The hinged lid of a wall-mounted electrical enclosure turns on two short pins. This part holds one pin on the enclosure's front cover. The datum is the pin's axis, at its middle.

- Pin: ground steel, 2.5 mm diameter, 14 mm long. It must not turn or creep out.
- A lid knuckle 11.7 mm wide and 5 mm in diameter swings on the pin.
- Cover: 1 mm steel, its front 2.7 mm and its back 3.7 mm behind the axis.
- The cover has two slots, each 2.3 mm along the pin by 5.3 mm across it, centred 6 mm either side of the datum.
- Nothing but the pin's supports may show in front.
- Load: half of a 0.5 kg lid, and the lid's earth connection.
- Indoor use; 100,000 a year.

The supports have to come through two slots from behind, so the part is a U of 1 mm S355 strip with its back against the cover's rear face. It is blanked and formed in a die.

The ears stand 12 mm apart inside and 14 mm outside, which gives the knuckle 0.15 mm each side and leaves the pin flush. Their ends are rounded to 2.5 mm about the axis. The 1 mm inside bends fit in the slots' inner part.

Both holes are reamed in line to 2.47 mm, for a press fit of 0.03 mm. That is 1.2 % strain, past yield, so the grip depends on the steel's yield strength; this favours S355 over soft drawing sheet.

An 8 × 20 mm back passes between the slots and reaches 7.5 mm beyond the ears above and below, for spot welds. The bracket is blackened and kept free of powder.

CAD program (FreeCAD, mm):

```python
"""Hinge bracket. Welded behind the cover; its ears stand through it. The pin lies on the X axis."""

import FreeCAD as App
import Part
from FreeCAD import Vector

SHEET = 1.0
HINGE_OUT = 2.7
HINGE_W = 14
HINGE_PIN_D = 2.5
PRESS = 0.03  # of a ground pin in a reamed steel hole
EAR_R, EAR_BEND_R, HINGE_WINGS = 2.5, 1, (8, 20)


def trough(width, bottom, r):
    """A block from bottom up to the pin's axis, as wide in Y as the ears, with its lower edges rounded."""
    block = Part.makeBox(width, 2 * EAR_R, -bottom, Vector(-width / 2, -EAR_R, bottom))
    edges = [e for e in block.Edges
             if abs(e.CenterOfMass.z - bottom) < 1e-6 and abs(e.CenterOfMass.y) < 1e-6]
    return block.makeFillet(r, edges)


back = -HINGE_OUT - 1.5 * SHEET

# the bent strip
bracket = trough(HINGE_W, back - SHEET / 2, EAR_BEND_R + SHEET).cut(
    trough(HINGE_W - 2 * SHEET, back + SHEET / 2, EAR_BEND_R))

# round ends of the ears
ends = []
for x in (-HINGE_W / 2, HINGE_W / 2 - SHEET):
    a, top, b = Vector(x, -EAR_R, 0), Vector(x, 0, EAR_R), Vector(x, EAR_R, 0)
    profile = Part.Wire([Part.Arc(a, top, b).toShape(), Part.LineSegment(b, a).toShape()])
    ends.append(Part.Face(profile).extrude(Vector(SHEET, 0, 0)))

# weld wings
width, height = HINGE_WINGS
wings = Part.makeBox(width, height, SHEET, Vector(-width / 2, -height / 2, back - SHEET / 2))
corners = [e for e in wings.Edges if abs(e.CenterOfMass.z - back) < 1e-6]
wings = wings.makeFillet(1, corners)

bracket = bracket.multiFuse(ends + [wings]).removeSplitter()

pin = Part.makeCylinder((HINGE_PIN_D - PRESS) / 2, 2 * HINGE_W, Vector(-HINGE_W, 0, 0), Vector(1, 0, 0))
result = bracket.cut(pin)
Part.show(result)
```
